A climbing robot's claw closes two coupled jaws round a bamboo bundle. This is the jaw without the motor. Measure from its pivot axis: x along the axis from the claw's middle, y toward the bamboo, z along the fingers.

- Pivots: an M4 screw enters each end, through a ball bearing in walls whose inner faces are at x = ±40. The walls are 6.5 mm thick and end 13 mm above the axis. The jaw swings from 10° inward to 65° outward.
- Two fingers stand at z = 24.5, centred on x = -14.5 and 34.5. Each has an 8 mm square tenon 3 mm long, and M3 threads 8 mm to either side at y = 1.5.
- A toothed sector fills x = 23.5 to 33 and seats at y = -1.5. Its two M2.5 threads are at x = 28.25, z = -2 and 10.
- A contact block stands beyond x = 34.5, from y = 10.5 inward. Higher than 18.6 mm above the axis it is cut back to y = 11.5, as room for the shut jaw.
- Load: 60 N outward on either finger, 63 mm from the pivot; only the sector resists the turning.
- Indoors, dusty. 4 a year.

A finger far from the sector twists the whole jaw: 60 N × 63 mm = 3.8 N m. So the main piece is a beam 93 mm long and 10 mm deep. A rib on its inner face widens it from 13 to 17 mm, which lowers the torsional stress between the fingers from about 13 to 9.5 MPa. The rib ends at x = 33, short of the contact block.

The beam's ends pass over the walls. With the jaw 10° inward, an underside level with the rest of the beam would clear the walls by only 14.5 cos 10° - 6.5 sin 10° - 13 = 0.15 mm at its inner edge, where pieces that pass each other need 0.5 mm. So the underside lies 0.4 mm higher beyond the lugs, which leaves 14.9 cos 10° - 6.5 sin 10° - 13 = 0.54 mm. A 2 mm chamfer on that edge would run into the counterbore of the outermost finger screw.

Lugs of 13 mm diameter come down to the pivots and hold M4 heat-set inserts. Between them the beam is arched with a 14 mm corner, so the lug far from the sector runs into it without a sharp notch. The sector lies in a pocket against a 5 mm plate, with its screw heads sunk in the back. Square sockets take the fingers' tenons, and the fingers' screw heads are sunk 3.5 mm into the beam from below; the outermost, under the raised end, has 3.1 mm for its 3 mm head.

I print it solid in ABS with the outer face on the bed, so that lugs and beam share continuous layers. At four a year no tooling is worthwhile.

CAD program (CadQuery, mm):

```python
"""Following jaw."""

import math

import cadquery as cq

PUSH, RUN = 0.2, 0.3  # play of printed pieces that are pushed together, or run
GAP = 0.5  # between pieces that pass each other
CLEARANCE = {2: 2.4, 2.5: 2.9, 2.6: 2.9, 3: 3.4, 4: 4.5}
COUNTERBORE = {2: 4.3, 2.5: 5, 2.6: 5.3, 3: 6, 4: 7.5}
INSERT_ROOM = 1  # below a heat-set insert
CLAW_HALF_X = 46.5
CLAW_END_WALL = 6.5
CLAW_INNER = CLAW_HALF_X - CLAW_END_WALL
JAW_HALF, BEAM_Z, JAW_LUG_X, JAW_ARCH_R = 6.5, (14.5, 24.5), (33, CLAW_INNER - GAP), 14
JAW_SEAT_Y, JAW_SCREW_GRIP = -1.5, 2.4
JAW_RIB_Y, JAW_RIB_Z = 10.5, 6.5  # a rib on the inner face stiffens the beam against twist, and ends short of the contact block
JAW_END_RISE = 0.4  # lifts the underside of the beam's ends clear of the housing's walls when the jaw is shut
IDLE_SECTOR_X = (23.5, 33)
SECTOR_SCREW_Z = (-2, 10)
FINGER_X = (-14.5, 34.5)
FOOT_SCREWS = [(-8, 1.5), (8, 1.5)]
FOOT_GRIP, TENON, TENON_DEPTH = 6.5, 8, 3


def both(half):
    return (-half, half)


def block(xs, ys, zs):
    spans = (xs, ys, zs)
    size = [abs(span[1] - span[0]) for span in spans]
    return cq.Workplane("XY").box(*size).translate(tuple(sum(span) / 2 for span in spans))


def screw_holes(seats, size, grip, sink):
    """Clearance holes from the heads' seats along the screws, with counterbores behind the seats."""
    shanks = seats.circle(CLEARANCE[size] / 2).extrude(grip)
    heads = seats.circle(COUNTERBORE[size] / 2).extrude(-sink)
    return shanks.union(heads)


IDLE_SCREW_X = sum(IDLE_SECTOR_X) / 2

edge = IDLE_SECTOR_X[0] - 1

# Beam, rib, lugs and arch, with a pocket behind the plate that carries the toothed sector
jaw = block(both(CLAW_HALF_X), both(JAW_HALF), BEAM_Z).edges("|Z").fillet(2)
for side in (-1, 1):  # the ends pass over the housing's walls
    jaw = jaw.cut(block((side * JAW_LUG_X[1], side * 2 * CLAW_HALF_X), both(JAW_RIB_Y), (0, BEAM_Z[0] + JAW_END_RISE)))

lug = (
    cq.Workplane("YZ")
    .moveTo(JAW_HALF, BEAM_Z[0])
    .lineTo(-JAW_HALF, BEAM_Z[0])
    .lineTo(-JAW_HALF, -JAW_HALF)
    .lineTo(JAW_SEAT_Y, -JAW_HALF)
    .lineTo(JAW_SEAT_Y, -math.sqrt(JAW_HALF**2 - JAW_SEAT_Y**2))
    .threePointArc((JAW_HALF * math.sqrt(0.5), -JAW_HALF * math.sqrt(0.5)), (JAW_HALF, 0))
    .close()
    .extrude(JAW_LUG_X[1], both=True)
)
rib = block((-JAW_LUG_X[1], JAW_LUG_X[0]), (JAW_HALF, JAW_RIB_Y), (JAW_RIB_Z, BEAM_Z[1]))
arch = (
    block((-JAW_LUG_X[0], edge), both(JAW_RIB_Y), (-2 * JAW_ARCH_R, BEAM_Z[0]))
    .edges("|Y")
    .fillet(JAW_ARCH_R)
)
jaw = (
    jaw.union(lug)
    .union(rib)
    .cut(arch)
    .cut(block((edge, IDLE_SECTOR_X[1] + PUSH), (JAW_SEAT_Y, JAW_RIB_Y), (-JAW_HALF, BEAM_Z[0])))
    .cut(block((edge - JAW_ARCH_R, edge), (JAW_SEAT_Y, JAW_RIB_Y), (-JAW_HALF, JAW_RIB_Z)))  # the arch ends blunt beside the pocket
)

# Holes for heat-set inserts in the lugs' ends
for side in (-1, 1):
    pivot_hole = cq.Workplane("YZ", origin=(side * JAW_LUG_X[1], 0, 0)).circle((4 + 1) / 2).extrude(-side * (6 + INSERT_ROOM))
    jaw = jaw.cut(pivot_hole)

# Screws and tenons of the fingers
foot_seats = cq.Workplane("XY", origin=(0, 0, BEAM_Z[1] - FOOT_GRIP)).pushPoints(
    [(x + dx, y) for x in FINGER_X for dx, y in FOOT_SCREWS]
)
jaw = jaw.cut(screw_holes(foot_seats, 3, FOOT_GRIP, BEAM_Z[1] + JAW_HALF))
for x in FINGER_X:
    tenon = cq.Workplane("XY").box(TENON + PUSH, TENON + PUSH, 2 * (TENON_DEPTH + RUN))
    jaw = jaw.cut(tenon.translate((x, 0, BEAM_Z[1])))

# Screws of the toothed sector
sector_seats = cq.Workplane("ZX", origin=(0, JAW_SEAT_Y - JAW_SCREW_GRIP, 0)).pushPoints(
    [(z, IDLE_SCREW_X) for z in SECTOR_SCREW_Z]
)
jaw = jaw.cut(screw_holes(sector_seats, 2.5, JAW_SCREW_GRIP, JAW_HALF))

result = jaw
```
